400,000 a year of the last gear in a toy's wheel drive. It sits fast on the wheel's axle and takes the train's highest torque: 0.03 N m running at 150 rpm, 0.1 N m when the wheel is blocked.

Positions along the axle are from the face of the inner bearing:
- the axle is 2.3 mm, with a knurl that stands 0.1 mm proud from 0.5 to 7.5 mm;
- the opposite bearing's face is at 7.6 mm;
- the driving pinion has 10 teeth, module 0.5, 20°, profile shift +0.3, and lies from 0 to 4.1 mm, 9.25 mm off the axle;
- on the same shaft as that pinion, a gear 14.2 mm across turns between 4.1 and 6.6 mm.

The reduction is 2.7. The piece should also keep the axle from sliding endways. Light grease, closed case.

The reduction calls for 27 teeth, with a profile shift of −0.3 to hold the 9.25 mm centres. The tips are 14.2 mm across.

Blocked, 0.1 N m on the 6.75 mm pitch radius is 15 N. I make the teeth 3.2 mm wide, which the pinion's 4.1 mm allows. The negative shift and the backlash leave each tooth only 0.73 mm thick at the root. With the whole load near the tip, 1 mm further out, that gives roughly 52 MPa at the root, and about 16 running. Moulded acetal yields at about 65 MPa, so it stands that, though with little to spare when blocked, and needs little grease.

Sharp corners at the tooth roots would start cracks at this stress, so each corner has a radius of 0.1 mm. It rises no more than 0.1 mm from the root circle, and the pinion's tips stay 0.125 mm off that circle, so they run clear.

Pressed on over 3.2 mm alone, the gear would grip on less than half of the knurl. A hub adds 4 mm. The neighbouring gear's tips pass 2.15 mm from the axle's centre, so the hub can be only 4 mm across, and clears them by 0.15 mm.

Gear and hub together are 7.2 mm long between faces 7.6 mm apart. The 0.4 mm left is the axle's end play. The bore is 2.27 mm, a press fit before the knurl bites.

CAD program (CadQuery, mm):

```python
"""Axle gear. x runs along the axle, away from the inner bearing; x = 0 is where the teeth end and the hub begins, 3.4 mm from that bearing's face with the end play halved."""

import math
import cadquery as cq

SIDE = "YZ"
PIN_DRAFT = 0.55
MODULE = 0.5
GEAR_T = 27
GEAR_SHIFT = 0.3
BACKLASH = 0.1
TOOTH_ROOT_R = 0.1  # stays under the pinion's tips, 0.125 off the root circle
AXLE_GEAR_W = 3.2
GEAR_HUB = 4
AXLE_D = 2.3


def polar(r, angle):
    return r * math.cos(math.radians(angle)), r * math.sin(math.radians(angle))


def teeth(count, shift, start, end):
    """An involute spur gear along x; a tooth points along +z."""
    pitch, angle = MODULE * count / 2, math.radians(20)
    base, root, tip = pitch * math.cos(angle), pitch - MODULE * (1.25 - shift), pitch + MODULE * (1 + shift)
    involute = lambda a: math.tan(a) - a
    half = lambda r: math.degrees((math.pi / 2 + 2 * shift * math.tan(angle) - BACKLASH / 2 / MODULE) / count + involute(angle) - involute(math.acos(min(base / r, 1))))
    at = lambda r, way, tooth: polar(r, 90 + tooth * 360 / count + way * half(r))
    foot = max(base, root + 0.1)
    middle = (2 * foot + tip) / 3
    profile = cq.Workplane(SIDE, origin=(start, 0, 0)).moveTo(*at(root, -1, 0))
    for k in range(count):
        profile = (
            profile.lineTo(*at(foot, -1, k))
            .threePointArc(at(middle, -1, k), at(tip, -1, k))
            .lineTo(*at(tip, 1, k))
            .threePointArc(at(middle, 1, k), at(foot, 1, k))
            .lineTo(*at(root, 1, k))
        )
        if k < count - 1:
            profile = profile.lineTo(*at(root, -1, k + 1))
    return profile.close().extrude(end - start)


gear = teeth(GEAR_T, -GEAR_SHIFT, 0, -AXLE_GEAR_W)
gear = gear.edges("|X").sort(lambda e: e.Center().Length)[:2 * GEAR_T].fillet(TOOTH_ROOT_R)  # the innermost edges, two to a tooth
gear = gear.union(cq.Workplane(SIDE).circle(GEAR_HUB / 2).extrude(4, taper=PIN_DRAFT))
gear = gear.cut(cq.Workplane(SIDE).circle((AXLE_D - 0.03) / 2).extrude(8, both=True))

result = gear
```
